Behind each contact block of a robot tool changer stand ten solder cups, 1.55 mm across and 4 mm long, which need cover and whose wires need relief from pulling. Seen from the mounting flat, the cups lie in two rows of five at 3 mm pitch, 3.5 and 6.5 mm out; the block is 25.5 mm wide and 8.5 mm thick, with 10 mm free behind it. The flat has a tongue 13.9 mm wide and 1.5 mm high, which rises to 2 mm for the first 1.2 mm behind the block, and two M3 screws 20 mm apart run outward 3.5 mm behind the block, through this cover and another stacked on it. The wires are 1.6 mm over their insulation, and the cover must go on after they are soldered and sleeved. 1,200 a year.

The wires are already soldered when the guard goes on, so it can't be threaded over them. It slides on sideways instead. Its room for the cups is open toward the block and toward the flat.

That room is 15 mm wide, 5 mm high and 7.8 mm deep. It holds the 4 mm cups and also clears the raised part of the tongue.

The back is a comb 2 mm thick with five slots, open on the same side. Each slot is 1.4 mm wide and takes two wires of 1.6 mm, one from each row, so it pinches them by 0.2 mm and keeps a pull away from the solder.

Acetal suits this: it is tough and slippery enough for wires to be pushed in, and it mills cleanly from plate. The guard is 7 mm high and has the block's outline, with a groove inside and a tongue outside, so a second one stacks on it. Its screw holes are 3.1 mm.

CAD program (build123d, mm):

```python
"""Terminal guard. Second tier, its back at z = 0. It slides sideways over ten cups once they are soldered and sleeved, and its comb grips their wires."""

from build123d import *

EDGE = 0.3  # edge break and lead-in
KEY_W, KEY_H = 14, 1.5  # tongue on the flat and on each block
KEY_PLAY = 0.1
BLOCK_W, BLOCK_T, BLOCK_CORNER = 25.5, 8.5, 0.4
GUARD_H = 7
BLOCK_SCREW_X = 10
BLOCK_HOLE_D = 3.1  # close on the screws, which hold the outer block level with the inner one
CONTACT_PITCH, CONTACT_COLUMNS, FIRST_ROW = 3, 5, 3.5
ROOM_W, ROOM_DEPTH, ROOM_CORNER = 15, 7.8, 1.6  # in the guard, round the sleeved solder cups
COMB_T, COMB_SLOT = 2, 1.4  # the guard's back; each slot pinches two AWG 22 wires of 1.6 across
CONTACTS = [((k - (CONTACT_COLUMNS - 1) / 2) * CONTACT_PITCH, -FIRST_ROW - row * CONTACT_PITCH) for row in (0, 1) for k in range(CONTACT_COLUMNS)]
OUTER_ROW = CONTACTS[CONTACT_COLUMNS:]


def on_flat(x, y, z):
    """A place on the blocks' side, its z axis pointing outward."""
    return Location((x, y, z), (90, 0, 0))


def tongue(height):
    """Corners of a tongue's section, from y = 0 outward, with its two chamfers."""
    half, flank = (KEY_W - KEY_PLAY) / 2, KEY_H - EDGE
    top = half - (height - flank)
    return [(-half, 0), (-half, -flank), (-top, -height), (top, -height), (half, -flank), (half, 0)]


def keyed_block(height, screw_z):
    """The blank that all blocks share: from y = 0 outward, z = 0 up, with groove, tongue and two screw holes."""
    with BuildSketch(Plane.XZ) as outline:
        with Locations((0, height / 2)):
            RectangleRounded(BLOCK_W, height, BLOCK_CORNER)
    extrude(outline.sketch, amount=BLOCK_T)
    with BuildSketch(Plane(origin=(0, -BLOCK_T, 0))) as key:
        Polygon(*tongue(KEY_H), align=None)
    extrude(key.sketch, amount=height)
    Box(KEY_W, KEY_H + KEY_PLAY, height, align=(Align.CENTER, Align.MAX, Align.MIN), mode=Mode.SUBTRACT)
    with Locations(*[on_flat(x, 0, screw_z) for x in (-BLOCK_SCREW_X, BLOCK_SCREW_X)]):
        Hole(BLOCK_HOLE_D / 2)


with BuildPart() as guard:
    keyed_block(GUARD_H, GUARD_H / 2)
    # Room for the cups, open toward the block and the groove
    with BuildSketch(Plane.XZ):
        with Locations((0, COMB_T)):
            RectangleRounded(ROOM_W, 2 * GUARD_H, ROOM_CORNER, align=(Align.CENTER, Align.MIN))
    extrude(amount=ROOM_DEPTH, mode=Mode.SUBTRACT)
    # Comb
    with BuildSketch():
        with Locations(*[(x, 0) for x, _ in OUTER_ROW]):
            SlotCenterToCenter(2 * (FIRST_ROW + CONTACT_PITCH), COMB_SLOT, rotation=90)
    extrude(amount=GUARD_H, mode=Mode.SUBTRACT)

result = guard.part
```
